Air pushes this piston to and fro to turn a robot's hand by 90 degrees.

It runs in a 20 mm bore of hard anodised aluminium, between two flat covers 68 mm apart; the last 2 mm at each end is widened. The datum is the middle of the bore. There a pinion crosses at right angles, its axis 14 mm from the bore's. It has 18 teeth of module 1, a 20 degree pressure angle and a 12 mm face. Its chamber opens into the bore for 9.7 mm to each side of the datum, and no seal may cross that edge.

Air enters through the middle of each cover, at 0.49 MPa and at most 0.8 MPa, which makes 251 N. The piston arrives at 47 mm/s and must land softly. The piston's body must not rub on the bore.

A quarter turn of an 18-tooth pinion takes π × 9 / 2 = 14.1 mm of travel. One double piston with the rack cut into its middle does this, with a seal at each end.

The window sets the layout. The seals sit 23.2 mm from the middle, so even after 7.1 mm of travel to either side they stay clear of the 9.7 mm edge. Acetal guide rings at 19.1 mm clear it too, and keep the 19.7 mm steel body off the anodising. The piston is 51.8 mm long. A polyurethane ring in a 3 mm pocket at each end stands out 1 mm and meets the cover: 51.8 + 14.1 + 2 = 67.9 of the 68 mm.

A flat 6 mm from the axis carries eight tooth gaps and is 15.6 mm wide, more than the pinion's face. A tooth's root sees 251 × 2.25 / (12 × 2.4² / 6) = 49 MPa. I turn it from 42CrMo4 as sold, then mill the flat and cut the teeth; no heat treatment distorts it.

The model, in build123d:

```python
"""Rack piston."""

import math
from build123d import *

Y = Vector(0, 1, 0)
Z = Vector(0, 0, 1)
SIDES = (-1, 1)
CUT = Mode.SUBTRACT
MODULE = 1
TEETH = 18
BACKLASH = 0.08
PITCH_R = MODULE * TEETH / 2
RACK_X = -14
RACK_HALF = 25.9
RACK_HEAD = 16.5
RACK_GAPS = 8
BORE_D, PISTON_D, SEAL_ROOT, SEAL_W = 20, 19.7, 16.7, 2.65
BAND_ROOT = 17
BAND_GROOVE = 3.15
BUMPER_D = 12
BUMPER_IN = 3


def outline(corners, plane=Plane.XY):
    """A sketch through corners (u, v), or (u, v, radius) where they are rounded."""
    if sum(a[0] * b[1] - a[1] * b[0] for a, b in zip(corners, corners[1:] + corners[:1])) < 0:
        corners = corners[::-1]
    with BuildSketch(plane) as sketch:
        Polygon(*[c[:2] for c in corners], align=None)
        for u, v, radius in (c for c in corners if len(c) == 3 and c[2]):
            fillet(sketch.vertices().sort_by_distance((u, v, 0))[0], radius)
    return sketch.sketch


def oblong(u0, u1, v0, v1, radius=0):
    return [(u0, v0, radius), (u1, v0, radius), (u1, v1, radius), (u0, v1, radius)]


def prism(corners, plane, length, mode=Mode.ADD):
    return extrude(outline(corners, plane), amount=length, dir=plane.z_dir, mode=mode)


def block(x0, x1, y0, y1, z0, z1, mode=Mode.ADD):
    with Locations(((x0 + x1) / 2, (y0 + y1) / 2, (z0 + z1) / 2)):
        Box(abs(x1 - x0), abs(y1 - y0), abs(z1 - z0), mode=mode)


def turned(profile, at=(0, 0, 0), way=Z, mode=Mode.ADD):
    """A body of revolution through (radius, length) corners, from at along way."""
    axes = Plane(at, z_dir=way)
    corners = list(dict.fromkeys([(0, profile[0][1]), *profile, (0, profile[-1][1])]))
    return revolve(outline(corners, Plane(at, axes.x_dir, -axes.y_dir)), Axis(at, way), mode=mode)


def rod(d, start, end, at=(0, 0, 0), way=Z, mode=Mode.ADD):
    turned([(d / 2, start), (d / 2, end)], at, way, mode)


def groove(d, start, end, at=(0, 0, 0), way=Z):
    axes = Plane(at, z_dir=way)
    revolve(outline(oblong(d / 2, d, start, end), Plane(at, axes.x_dir, -axes.y_dir)), Axis(at, way), mode=CUT)


RACK_PISTON = [(PISTON_D / 2 - 0.5, -RACK_HALF), (PISTON_D / 2, 0.5 - RACK_HALF), (PISTON_D / 2, RACK_HALF - 0.5), (PISTON_D / 2 - 0.5, RACK_HALF)]
RACK_SEAL, RACK_BAND = 23.2, 19.1
RACK_LINE = -RACK_X - PITCH_R  # the pitch line, from the piston's axis

pitch, flank = math.pi * MODULE, math.tan(math.radians(20))
with BuildPart() as piston:
    turned(RACK_PISTON, way=Y)
    for s in SIDES:
        groove(SEAL_ROOT, s * RACK_SEAL - SEAL_W / 2, s * RACK_SEAL + SEAL_W / 2, way=Y)
        groove(BAND_ROOT, s * RACK_BAND - BAND_GROOVE / 2, s * RACK_BAND + BAND_GROOVE / 2, way=Y)
        rod(BUMPER_D, RACK_HALF - BUMPER_IN, RACK_HALF, way=Y * s, mode=CUT)
    block(RACK_LINE + MODULE, BORE_D, -RACK_HEAD, RACK_HEAD, -BORE_D, BORE_D, CUT)
    for k in range(RACK_GAPS):
        middle = (k - (RACK_GAPS - 1) / 2) * pitch
        gap = [(RACK_LINE + h, middle + s * (pitch / 4 + BACKLASH / 2 + h * flank))
               for s, h in ((-1, -1.25 * MODULE), (-1, 1.2 * MODULE), (1, 1.2 * MODULE), (1, -1.25 * MODULE))]
        prism(gap, Plane.XY.offset(-BORE_D), 2 * BORE_D, CUT)

result = piston.part
```
